- Collects the torque of three planets in an actuator's first stage and passes it to the next sun gear. Datum: its planet side, forward positive.
- Planet pins: 3 mm, at 9.6 mm radius, 120° apart, reaching 2.9 mm in from behind.
- Sun gear shaft: a 12-tooth spline of module 0.4, 5.3 mm over its tips, entering from the front; its full-size teeth begin at 7.2 mm.
- Ahead is a slower output plate: a 26.4 mm recess from 1.9 mm, a face at 3.5 mm, and a 12 mm bore from there to 7.5 mm. Nothing may rub when the part floats 0.2 mm along the axis.
- The planets should share the load evenly.
- Peak torque 2.1 N m at up to 500 rpm, in grease.
- 1,500 a year.

For even sharing the carrier must find its own centre between the planets, so it has no bearing seat and only clearances around it. It is a 25.4 mm disc, 0.5 mm inside the recess, and 3 mm thick, which leaves 0.5 mm to the plate ahead, more than the float.

That disc alone would be a short grip for the spline. A 10 mm hub therefore runs on through the 12 mm bore to 7.2 mm, where the sun's full teeth begin. Over this length 2.1 N m puts about 20 MPa on the spline's flanks; over 3 mm it would be nearly 50, with less to keep the shaft square.

I turn it from 42CrMo4 and broach the 12 grooves right through, slightly tight, so that the sun presses in and the two float as one. The three pin holes are reamed to 2.98 mm for a press fit, with 1.6 mm of metal outside them.

CAD program (FreeCAD, mm):

```python
"""First carrier."""

import math
import FreeCAD as App
import Part
from FreeCAD import Vector

EDGE, LEAD = 0.2, 0.3  # broken edge, lead-in chamfer
PRESS = 0.04
PIN_PRESS = 0.02
BUSH = (3, 6, 4)
MODULE, PRESSURE_ANGLE, SHIFT, BACKLASH = 0.4, 20, 0.4, 0.02  # each gear's teeth are thinned by BACKLASH
SUN_Z = 12
PLANET_Z = 36
PLANETS = 3
ORBIT = MODULE * (SUN_Z + PLANET_Z) / 2
FIRST_PIN_D = BUSH[0]
FIRST_CARRIER_D = 25.4
FIRST_CARRIER_T = 3
FIRST_HUB_D = 10
FIRST_HUB_L = 4.2
SPLINE_D = 5.3


def spaced(count, start=0):
    return [start + k * 360 / count for k in range(count)]


def polar(radius, angle):
    return Vector(radius * math.cos(math.radians(angle)), radius * math.sin(math.radians(angle)), 0)


def on_circle(diameter, angles):
    return [polar(diameter / 2, a) for a in angles]


PLANET_ANGLES = spaced(PLANETS)
PLANETS_AT = on_circle(2 * ORBIT, PLANET_ANGLES)
SUN_ROOT_D = MODULE * (SUN_Z - 2.5 + 2 * SHIFT)
SPLINE_BORE, SPLINE_L = 4.3, FIRST_CARRIER_T + FIRST_HUB_L
FIRST_CARRIER_OUTLINE = [(SPLINE_BORE, 0), (FIRST_CARRIER_D, 0, EDGE), (FIRST_CARRIER_D, FIRST_CARRIER_T, EDGE), (FIRST_HUB_D, FIRST_CARRIER_T),
                         (FIRST_HUB_D, SPLINE_L, LEAD), (SPLINE_BORE, SPLINE_L, LEAD)]


def chamfered(outline):
    """The outline as points on the XZ plane, with its chamfers cut."""
    corners, points = [Vector(c[0] / 2, 0, c[1]) for c in outline], []
    for k, corner in enumerate(corners):
        if len(outline[k]) > 2:
            points += [corner + (corners[(k + step) % len(corners)] - corner).normalize() * outline[k][2] for step in (-1, 1)]
        else:
            points.append(corner)
    return points


def half_section(outline):
    points = chamfered(outline)
    return Part.Face(Part.makePolygon(points + points[:1]))


def pin_hole(d, depth, at):
    hole = Part.makeCylinder(d / 2, depth, at)
    return hole.fuse(Part.makeCone(d / 2 + LEAD, d / 2, LEAD, at))


def involute_flank(teeth, shift, thinned, inner, outer, steps):
    """(radius, half angle of the tooth in degrees) along a flank."""
    alpha, pitch = math.radians(PRESSURE_ANGLE), MODULE * teeth / 2
    base = pitch * math.cos(alpha)
    at_base = (MODULE * (math.pi / 2 + 2 * shift * math.tan(alpha)) - thinned) / (2 * pitch) + math.tan(alpha) - alpha
    first, last = (math.sqrt(max((r / base) ** 2 - 1, 0)) for r in (inner, outer))
    rolls = [first + (last - first) * k / steps for k in range(steps + 1)]
    flank = [(base * math.hypot(1, t), math.degrees(at_base - t + math.atan(t))) for t in rolls]
    return [(inner, flank[0][1])] * (inner < base) + flank


def toothed(teeth, flank):
    """A wheel's outline with a tooth on +x."""
    (root, foot), (tip, land) = flank[0], flank[-1]
    edges = []
    for a in spaced(teeth):
        for side in (-1, 1):
            points = [polar(r, a + side * half) for r, half in flank]
            if len(points) > 3:
                edges.append(Part.LineSegment(*points[:2]).toShape())
            edges.append(Part.Arc(*points[-3:]).toShape())
        edges.append(Part.Arc(polar(tip, a - land), polar(tip, a), polar(tip, a + land)).toShape())
        edges.append(Part.Arc(polar(root, a + foot), polar(root, a + 180 / teeth), polar(root, a + 360 / teeth - foot)).toShape())
    return Part.Face(Part.Wire(Part.sortEdges(edges)[0]))


def spline_flank(steps=2):
    return involute_flank(SUN_Z, SHIFT, BACKLASH + PRESS / 2, SUN_ROOT_D / 2, (SPLINE_D - PRESS / 2) / 2, steps)


carrier = half_section(FIRST_CARRIER_OUTLINE).revolve(Vector(0, 0, 0), Vector(0, 0, 1), 360)
carrier = carrier.cut(toothed(SUN_Z, spline_flank()).extrude(Vector(0, 0, SPLINE_L)))
for at in PLANETS_AT:
    carrier = carrier.cut(pin_hole(FIRST_PIN_D - PIN_PRESS, FIRST_CARRIER_T, at))

result = carrier
Part.show(result)
```
